Twice a second, a link rocks a small lever to flap the wings of a clockwork bird. This pin is the joint between the two.

- Lever: an arm of 0.5 mm steel sheet with a 1.28 mm hole. The pin must sit fast in it.
- Link: 0.5 mm steel sheet, on the inner side of the arm, free to turn. Its eye is bored to suit the pin and is 3.4 mm across outside.
- The link must stay on, and must not be pinched.
- Load: up to 3.2 N across the pin, when someone holds both wings shut.
- On the inner side there is room for 1.5 mm from the arm; on the outer side, for 0.5 mm.
- One oiling for life.
- 20,000 a year, joined by hand with a punch.

The link has to turn freely on a pin that is itself fixed, so the two fits need separate diameters. I head the pin in brass C260: it runs well in the steel link, and its end stakes easily.

From the inner side, it has:
- a head 2.8 mm across and 0.5 mm thick, which keeps the link on;
- a journal 1.8 mm in diameter and 0.7 mm long. The link is 0.5 mm thick, so it keeps 0.2 mm of side play however hard the pin is staked;
- a 1.2 mm tenon through the arm, staked to a head 1.8 mm across and 0.3 mm high.

The journal's shoulder bears on the arm. At worst the link pushes 0.45 mm from the arm's face, so the tenon bends with 3.2 × 0.45 = 1.4 N mm, or about 8 MPa.

The model, in CadQuery:

```python
"""Link pin, along Z as it stands in the bird: Z = 0 is the bird's middle, and the arm of the lever, here called the stirrup, lies from Z = 5.35 to 5.85."""

import cadquery as cq

FLOAT = 0.1  # running play
END_FLOAT = 0.15  # between the lever's arm and the frame plate, whose inner face is at INSIDE; the plate is cut away where the pin swings
CLINCH = 0.3  # height of staked heads
INSIDE = 6
SHOULDER = INSIDE - END_FLOAT
PIVOT_D = 1.2
LINK = 0.5
LINK_PIN_D = 1.8
LINK_PIN_HEAD = 2.8
STIRRUP_SHEET = 0.5
LINK_Y = SHOULDER - STIRRUP_SHEET - FLOAT

under = LINK_Y - LINK - FLOAT

result = (
    cq.Workplane("XY", origin=(0, 0, under - 0.5))
    .circle(LINK_PIN_HEAD / 2)
    .extrude(0.5)
    .faces(">Z")
    .workplane()
    .circle(LINK_PIN_D / 2)
    .extrude(SHOULDER - STIRRUP_SHEET - under)
    # the tenon through the stirrup, and its staked head
    .faces(">Z")
    .workplane()
    .circle(PIVOT_D / 2)
    .extrude(STIRRUP_SHEET)
    .faces(">Z")
    .workplane()
    .circle(LINK_PIN_D / 2)
    .extrude(CLINCH)
)
```
